Wall between a servo motor's stator and its resolver, carrying the rear bearing. Datum: rear end of the main barrel, z = 0, rearward positive.
- Main barrel: 76.2 across, bore 73, 8.5 deep; stator stack ends at z = -12. Rear barrel: 76.2 across, bore 73, starts at z = 3.
- Wrapped windings reach z = 11, 62.2 mm across, with leads above them.
- Bearing 32 × 10, front at z = 14.5, sliding 0.3 mm with heat; its outer ring must not creep. A spring washer behind it needs 2 mm.
- Resolver 52.4 across, front at z = 28.5, turned for alignment.
- Four M3 bolts, radius 33, at 40°, 140°, 220° and 320°, heads at z = 32.5, 1,400 N each; a 3 mm dowel at 280°.
- M3 threads in the rear face: radius 30 at 60°, 180°, 300°; radius 30.5 at 0°, 120°, 250°. M4: radius 31.5 at 18°.
- Five leads, up to 2.2 mm thick, pass at 79° to 105°, in sleeving 0.4 mm thick that is glued into the wall.
- About 120 °C; 1,000 a year.

Bearing and resolver must share one axis with the barrel. The bell is turned from 6061-T6 bar: the resolver side first, then front spigot and bearing pocket in one chucking. Holes and lead slot are milled afterwards.

A cup 69.6 across clears the windings and the bolts. Its spigot is 8 long and stops 4 short of the stack, so the stack's length may vary. Behind it the wall is 18 mm thick, enough for the bearing and all the threads.

The pocket is 32.01 across and 12 deep: 10 for the bearing and 2 for the washer. A groove inside it holds an O-ring that grips the sliding outer ring. The resolver sits in a register 4 deep with 0.02 of play, so it can be turned. The leads share a curved slot 6.5 wide, which leaves 1 mm of wall beside that register. A 3 mm rim separates the barrels, with an O-ring groove on each side.

The model, in CadQuery:

```python
"""Rear bell. z = 0 is the front face of the 3 mm rim, which bears on the main barrel's rear end.

Constants in _Z and _END count from the motor's mounting face, 243.5 in front of that.
"""

import math
import cadquery as cq

BODY_D = 76.2
FLANGE_RIM = 9.5
BARREL_L = 234
RING_W = 3
RING_Z = FLANGE_RIM + BARREL_L
EDGE = 0.3
LEAD_IN = 0.5
REGISTER_D = 73  # bore at all four barrel ends
SPIGOT_D = REGISTER_D - 0.04
BELL_SPIGOT_L = 8  # ends 4 behind the stack
O_GROOVE_D, O_GROOVE_W, O_GROOVE_AT = 71.5, 1.5, 3  # from the shoulder
M3 = (3, 0.5, 2.5, 5.5, 3)
M4 = (4, 0.7, 3.3, 7, 4)
TAP_DEPTH, TAP_DRILL_DEPTH = 8, 10
M3_HOLE = 3.4
TIE_R = 33
TIE_ANGLES = (40, 140, 220, 320)
DOWEL_D = 3
DOWEL_ANGLE = 280
DOWEL_HOLE = DOWEL_D - 0.02
PILLAR_R, PILLAR_ANGLES = 30.5, (0, 120, 250)  # uneven, so that what is fixed to these threads fits one way
REAR_BEARING = (12, 32, 10, 18.4)  # 6201
REAR_BEARING_Z = 258
REAR_BEARING_END = REAR_BEARING_Z + REAR_BEARING[2]
CREEP_GROOVE_D = 34.4
CREEP_GROOVE_W = 2
CREEP_RING_Z = REAR_BEARING_Z + REAR_BEARING[2] / 2
WAVE_GAP = 2
CUP_D = 69.6
BELL_FACE_Z = 276
BELL_HOLE_D = 24
REAR_POCKET_D = REAR_BEARING[1] + 0.01
REAR_POCKET_END = REAR_BEARING_END + WAVE_GAP
RESOLVER_D = 52.4
RESOLVER_SEAT_D, RESOLVER_SEAT_DEPTH = RESOLVER_D + 0.02, 4
RESOLVER_Z = BELL_FACE_Z - RESOLVER_SEAT_DEPTH
CLEAT_R, CLEAT_ANGLES = 30, (60, 180, 300)
LEAD_SLOT_R, LEAD_SLOT_W, LEAD_SLOT_FROM, LEAD_SLOT_TO = 30.5, 6.5, 79, 105
EARTH_R, EARTH_ANGLE, EARTH_DEPTH, EARTH_DRILL_DEPTH = 31.5, 18, 9, 11.5


def polar(r, angle, z=0):
    return cq.Vector(r * math.cos(math.radians(angle)), r * math.sin(math.radians(angle)), z)


def blind_hole(d, drill, depth, drill_depth):
    """Starts at the origin and runs down: chamfered, tapped to depth, and drilled on beyond."""
    point = drill / 2 / math.tan(math.radians(59))
    return (
        cq.Workplane("XZ")
        .polyline([
            (0, 0), (d / 2 + EDGE, 0), (d / 2, -EDGE), (d / 2, -depth), (drill / 2, -depth),
            (drill / 2, -drill_depth), (0, -drill_depth - point),
        ])
        .close()
        .revolve(360, (0, 0, 0), (0, 1, 0))
    )


def tapped(body, r, angles, z, thread, drill, depth=TAP_DEPTH, drill_depth=TAP_DRILL_DEPTH):
    hole = blind_hole(thread, drill, depth, drill_depth)
    for angle in angles:
        body = body.cut(hole.translate(polar(r, angle, z)))
    return body


def lead_slot(plane, width):
    inner, outer = LEAD_SLOT_R - width / 2, LEAD_SLOT_R + width / 2
    middle = (LEAD_SLOT_FROM + LEAD_SLOT_TO) / 2
    start_tip = polar(LEAD_SLOT_R, LEAD_SLOT_FROM) + polar(width / 2, LEAD_SLOT_FROM - 90)
    end_tip = polar(LEAD_SLOT_R, LEAD_SLOT_TO) + polar(width / 2, LEAD_SLOT_TO + 90)

    def at(v):
        return v.x, v.y

    return (
        plane.moveTo(*at(polar(outer, LEAD_SLOT_FROM)))
        .threePointArc(at(polar(outer, middle)), at(polar(outer, LEAD_SLOT_TO)))
        .threePointArc(at(end_tip), at(polar(inner, LEAD_SLOT_TO)))
        .threePointArc(at(polar(inner, middle)), at(polar(inner, LEAD_SLOT_FROM)))
        .threePointArc(at(start_tip), at(polar(outer, LEAD_SLOT_FROM)))
        .close()
    )


floor, pocket, seat, face = (z - RING_Z for z in (REAR_BEARING_Z, REAR_POCKET_END, RESOLVER_Z, BELL_FACE_Z))
creep = CREEP_RING_Z - RING_Z
spigot_r, groove_r = SPIGOT_D / 2, O_GROOVE_D / 2
pocket_r, seat_r = REAR_POCKET_D / 2, RESOLVER_SEAT_D / 2

profile = [
    # outside, front to rear
    (CUP_D / 2, -BELL_SPIGOT_L),
    (spigot_r - LEAD_IN, -BELL_SPIGOT_L),
    (spigot_r, -BELL_SPIGOT_L + LEAD_IN),
    (spigot_r, -O_GROOVE_AT - O_GROOVE_W),
    (groove_r, -O_GROOVE_AT - O_GROOVE_W),
    (groove_r, -O_GROOVE_AT),
    (spigot_r, -O_GROOVE_AT),
    (spigot_r, 0),
    (BODY_D / 2, 0),
    (BODY_D / 2, RING_W),
    (spigot_r, RING_W),
    (spigot_r, RING_W + O_GROOVE_AT),
    (groove_r, RING_W + O_GROOVE_AT),
    (groove_r, RING_W + O_GROOVE_AT + O_GROOVE_W),
    (spigot_r, RING_W + O_GROOVE_AT + O_GROOVE_W),
    (spigot_r, face - LEAD_IN),
    (spigot_r - LEAD_IN, face),
    # bores, rear to front
    (seat_r + LEAD_IN, face),
    (seat_r, face - LEAD_IN),
    (seat_r, seat),
    (BELL_HOLE_D / 2, seat),
    (BELL_HOLE_D / 2, pocket),
    (pocket_r, pocket),
    (pocket_r, creep + CREEP_GROOVE_W / 2),
    (CREEP_GROOVE_D / 2, creep + CREEP_GROOVE_W / 2),
    (CREEP_GROOVE_D / 2, creep - CREEP_GROOVE_W / 2),
    (pocket_r, creep - CREEP_GROOVE_W / 2),
    (pocket_r, floor + LEAD_IN),
    (pocket_r + LEAD_IN, floor),
    (CUP_D / 2, floor),
]
bell = cq.Workplane("XZ").polyline(profile).close().revolve(360, (0, 0, 0), (0, 1, 0))

rear = cq.Workplane("XY", origin=(0, 0, face))
ties = (
    rear.pushPoints([(p.x, p.y) for p in (polar(TIE_R, a) for a in TIE_ANGLES)])
    .circle(M3_HOLE / 2)
    .extrude(floor - face)
)
dowel_at = polar(TIE_R, DOWEL_ANGLE)
dowel = rear.center(dowel_at.x, dowel_at.y).circle(DOWEL_HOLE / 2).extrude(floor - face)
slot = lead_slot(cq.Workplane("XY", origin=(0, 0, face)), LEAD_SLOT_W).extrude(floor - face)
bell = bell.cut(ties).cut(dowel).cut(slot)

bell = tapped(bell, CLEAT_R, CLEAT_ANGLES, face, M3[0], M3[2])
bell = tapped(bell, PILLAR_R, PILLAR_ANGLES, face, M3[0], M3[2])
bell = tapped(bell, EARTH_R, [EARTH_ANGLE], face, M4[0], M4[2], EARTH_DEPTH, EARTH_DRILL_DEPTH)

result = bell
```
